Six identical distance pieces are wanted for each survey cart, 30 a year, for two jobs.

Four hold a 12 mm tower plate above an 8 mm deck. An M8 × 45 screw runs through each, into a locknut 9.2 mm high under the deck. Other screw heads, 8 mm high, hang below the tower plate and must clear the deck.

The other two stand on the battery tray, each round an M8 rod whose nut clamps the tray down. The rod's axis is 12 mm from the foot of a 25 kg battery. That foot is a ledge 14 mm high, and the piece should keep the battery from sliding toward the rod.

Clamping force is up to 15 kN. Battery acid and damp are possible.

The screw decides the longest piece: 45 - 12 - 8 - 9.2 leaves 15.8 mm. The hanging heads need more than 8. I choose 14 mm, which clears them by 6 and matches the height of the battery's foot.

With an outside diameter of 24 mm, the piece fills the 12 mm between rod and battery, so it doubles as the battery's chock. The 9 mm bore passes M8.

Inside the 0.4 mm chamfers, an end that lies on a plate or the tray bears on about 359 mm². At 15 kN that is 42 MPa, well within 6061-T6, and light.

The top ends of the two tray pieces carry a nut instead, whose face is only 11.6 mm across. Round the 9 mm bore that leaves 42 mm², and 15 kN would press on it with about 360 MPa, over the alloy's yield of some 275 MPa. So a plain M8 washer, 16 mm across, must go under each of these two nuts: it bears on 137 mm², at 109 MPa.

It is turned from bar in two set-ups, so that both ends are faced, and then tumbled. One length for both jobs means one drawing and one batch.

The model, in CadQuery:

```python
"""Spacer."""

import cadquery as cq

SPACER_OD = 24
TOWER_GAP = 14
CLEAR = {3: 3.4, 4: 4.5, 5: 5.5, 6: 6.6, 8: 9, 10: 11}

bore = CLEAR[8]
d = SPACER_OD
length = TOWER_GAP

result = (
    cq.Workplane("XY")
    .circle(d / 2)
    .extrude(length)
    .edges()
    .chamfer(0.4)
    .faces(">Z")
    .workplane()
    .hole(bore)
)
```
